- Turns a 40 mm wide AT5 toothed belt round at the far end of a linear module. It transmits no torque.
- The two belt runs are parallel, 43.0 mm apart at the cords.
- Inside: three ball bearings, 32 outside and 9 wide, side by side on a standing shaft, centred in the pulley.
- At each side: a guide flange with a disc 1.5 thick, held by a 32 mm spigot 6.9 long pressed in behind the bearings.
- Room between the housing's walls: 47 mm, including the flange discs.
- Load: 3.3 kN radial at worst, up to 300 rpm, both directions.
- Needed: 300 a year.

Runs 43.0 mm apart at a 5 mm pitch mean π x 43.0 / 5 = 27 teeth. Toothed 6061-T6 bar already has that section, so the pulley is parted off and bored on a lathe, with no tooth cutting.

One straight bore of 31.98 runs right through and holds both the bearings and the flange spigots with a press fit. A single diameter keeps all five pieces in line and is bored in one pass. From this bore to the root of the teeth 3.6 mm of metal is left, and the bearings back it up over the middle 27 mm.

Width is 41: one more than the belt, and 7 mm beyond the bearings at each end, which takes the 6.9 spigots with 0.1 to spare. With both discs it comes to 44, so 1.5 mm stays free at each wall. Both ends of the bore have a 0.5 lead-in for pressing.

The part in CadQuery (millimetres):

```python
"""Idler pulley."""

import math
import cadquery as cq

LEAD_IN = 0.5
PRESS = 0.02  # holes of pressed pins and bearings are so much under size
IDLER_BEARING_D = 32
BELT_PITCH = 5
CORD = 0.61
GAP_TOP, GAP_ROOT, GAP_DEEP = 3.7, 2.7, 1.25
MAIN_TEETH = 27
MAIN_PULLEY_W = 41


def pulley(teeth, bore_d, width):
    """AT5 pulley with a gap toward +x and a bore with a lead-in at each end."""
    r = teeth * BELT_PITCH / math.tau - CORD
    rim, root = math.sqrt(r ** 2 - (GAP_TOP / 2) ** 2), r - GAP_DEEP
    gap = (
        cq.Workplane("XY")
        .polyline([(root, -GAP_ROOT / 2), (rim, -GAP_TOP / 2), (r + 1, -GAP_TOP / 2),
                   (r + 1, GAP_TOP / 2), (rim, GAP_TOP / 2), (root, GAP_ROOT / 2)])
        .close()
        .extrude(width)
        .val()
    )
    gaps = cq.Workplane("XY").polarArray(0, 0, 360, teeth).eachpoint(lambda loc: gap.moved(loc))
    body = (
        cq.Workplane("XY")
        .circle(r)
        .circle(bore_d / 2)
        .extrude(width)
        .faces("|Z")
        .edges(cq.selectors.RadiusNthSelector(0))
        .chamfer(LEAD_IN)
    )
    return body.cut(cq.Workplane(obj=cq.Compound.makeCompound(gaps.vals())))


result = pulley(MAIN_TEETH, IDLER_BEARING_D - PRESS, MAIN_PULLEY_W)
```
